Two pressure valves in a pump are set by hand, each with an M6 set screw that compresses a coil spring through this seat. The seat slides in a blind bore of 10 mm, with the flat end of the screw on one side and the spring on the other. Both springs are 9.5 mm outside; one is 6.9 mm inside and the other 6.1 mm, and the stronger pushes with up to 210 N. The same seat should serve both, in oil at low pressure, which makes 3,000 a year.

One small round piece for both valves is quickest to turn from bar, and with the load so low, free-cutting steel is enough: 210 N on the screw's 4 mm flat end is about 17 MPa.

The disc is 9.7 mm across, so it covers the whole spring wire and still slides in the 10 mm bore with 0.15 mm all round. It is 2 mm thick.

A spigot of 5.8 mm centres the spring. The tighter spring sets its size: 6.1 mm inside leaves 0.3 mm of play, and the other spring has 1.1 mm. The spigot is 2 mm long with a chamfered end, so that the spring finds it in the blind bore.

The back is plain and loose on the screw, so the screw can turn without winding up the spring.

CAD program (build123d, mm):

```python
"""Spring seat."""

from build123d import *

COLLAR_T = 2
SPIGOT_D = 5.8
CAP_BORE = 10


def turned(outline, mode=Mode.ADD, at=Location()):
    with BuildSketch(Plane.XZ) as section:
        with BuildLine():
            for a, b in zip(outline, outline[1:] + outline[:1]):
                RadiusArc(a[:2], b[:2], -b[2]) if len(b) == 3 else Line(a[:2], b)
        make_face()
    add(at * revolve(section.sketch, Axis.Z, mode=Mode.PRIVATE), mode=mode)


SPRING_SEAT = [(SPIGOT_D / 2 - 0.4, -2), (SPIGOT_D / 2, -1.6), (SPIGOT_D / 2, 0), (CAP_BORE / 2 - 0.15, 0), (CAP_BORE / 2 - 0.15, COLLAR_T)]

with BuildPart() as seat:
    turned([(0, -2), *SPRING_SEAT, (0, COLLAR_T)])

result = seat.part
```
